An energy chain brings air and signals to a small travelling carriage. We need the arm that holds the chain's moving end.

Measure from the carriage's middle line and the top of its steel deck. The chain's end link sits on top of the arm, with its centre 422 mm out and its underside 323 mm up. It is 44 mm wide across the travel and 40 mm long, and takes two M5 screws, 10 mm to each side of its centre across the travel.

In between, a drive chain runs along the travel 352 mm out, 20 mm wide and up to 170 mm high. Guide bushes take the deck's room up to 234 mm out. The arm must stand on the deck between them. Near one end of the travel it passes a fixed hood over the drive chain, 308 to 442 mm out and up to 172 mm high. It also passes over the energy chain's fixed trough, 394 to 450 mm out and up to 215 mm high.

The energy chain pulls with 50 N along the travel and weighs 20 N. Indoors, damp. Six a year.

The arm has to rise inside the drive chain and then reach out over it, so it is an upside-down L. I fold it from one strip of 4 mm S235, 40 mm wide like the end link is long.

The upright stands 295 mm out, about midway between bushes and chain, and passes the hood with 13 mm to spare. It is welded to the deck. The top leg lies 323 mm up and ends 149 mm out from the upright's face, flush with the end link's edge. Two M5 threads go straight into the 4 mm sheet.

The strip's 40 mm width lies along the travel, where the pull acts. At the foot, 50 N x 323 mm on 1067 mm³ is 15 MPa. The weight bends the upright the thin way: 20 N x 129 mm on 107 mm³ is 24 MPa. The pull also twists it: 50 N x 129 mm on 213 mm³ is 30 MPa.

It is laser-cut, bent once and painted.

CAD program (build123d, mm):

```python
"""Pad carrier arm.

x runs outward from the upright's outer face, which stands 295 from the carriage's middle line; y runs up from the deck's top, and z along the travel."""

from collections import namedtuple
from build123d import *

BEND = 1.5  # inside bend radius, in thicknesses
Tube = namedtuple("Tube", "w h wall")
TUBE_30 = Tube(30, 30, 2)
TRACK = Tube(80, 36, 8.5)  # the rolled mast profile in which the combined bearings run, as a plain channel
CARRIER_W = 44
CARRIER_R = 65
END_LINK_L = 40
END_LINK_SCREWS = (-10, 10)
PAD_STROKE = 1340
PAD_RAIL_X = 430
PAD_RAIL_Z = 2900
PAD_DECK_Z = 2780
TROUGH = Tube(56, 25, 3)
CARRIER_ARM_T = 4
Carrier = namedtuple("Carrier", "end x rail_x rail_top arm_x arm_z home stroke posts")  # end: the side of the machine, -1 or 1; posts: the trough's, from the energy chain's fixed end
PAD_CARRIER = Carrier(-1, PAD_RAIL_X - TRACK.h + TROUGH.w / 2, PAD_RAIL_X, PAD_RAIL_Z + TRACK.w / 2, 295, PAD_DECK_Z, -PAD_STROKE, PAD_STROKE, (50, 620))
X, Y, Z = Vector(1, 0, 0), Vector(0, 1, 0), Vector(0, 0, 1)


def at(x, y, z, up=Z, along=None):
    """A place: the piece's z points up, and its x along."""
    return Plane((x, y, z), x_dir=along or (Y * up.X if abs(up.X) > 0.999 else X), z_dir=up).location


def holes(d, points, face=Location(), depth=None):
    """Round holes at points of a face. A hole of a thread's own diameter is tapped."""
    with Locations(*[face * Pos(*p) for p in points]):
        Hole(d / 2, depth)


def folded(t, *corners):
    """The section of a folded sheet. The corners follow one face, and the metal lies to their left."""
    points = [Vector(*c) for c in corners]
    ways = [(b - a).normalized() for a, b in zip(points, points[1:])]
    lefts = [Z.cross(w) for w in (ways[0], *ways, ways[-1])]
    backs = [p + (a + b) * (t / (1 + a.dot(b))) for p, a, b in zip(points, lefts, lefts[1:])]
    with BuildSketch() as section:
        with BuildLine():
            Polyline(*points, *backs[::-1], close=True)
        make_face()
        for p, q, before, after in zip(points[1:], backs[1:], ways, ways[1:]):
            outer, inner = (p, q) if before.cross(after).Z > 0 else (q, p)
            fillet(section.vertices().sort_by_distance(outer)[0], (BEND + 1) * t)
            fillet(section.vertices().sort_by_distance(inner)[0], BEND * t)
    return section.sketch


def rise(sketch, length, start=0, mode=Mode.ADD):
    """Extrudes a sketch along +z."""
    extrude(Pos(0, 0, start) * sketch, amount=length, dir=Z, mode=mode)


def wall(y):
    """The face at y of a section that lies along z; points on it are (x, z)."""
    return at(0, y, 0, up=-Y)


def carrier_seats(carrier):
    """The heights of an energy chain's fixed and moving end."""
    low = carrier.rail_top + TUBE_30.h + TROUGH.wall
    return low, low + 2 * CARRIER_R


carrier = PAD_CARRIER

# Stands on a carriage, and reaches out over the trough
height, reach = carrier_seats(carrier)[1] - CARRIER_ARM_T - carrier.arm_z, carrier.x - carrier.arm_x
with BuildPart() as arm:
    rise(folded(CARRIER_ARM_T, (0, 0), (0, height), (reach + CARRIER_W / 2, height)), END_LINK_L, -END_LINK_L / 2)
    holes(5, [(reach + dx, 0) for dx in END_LINK_SCREWS], wall(height))

result = arm.part
```
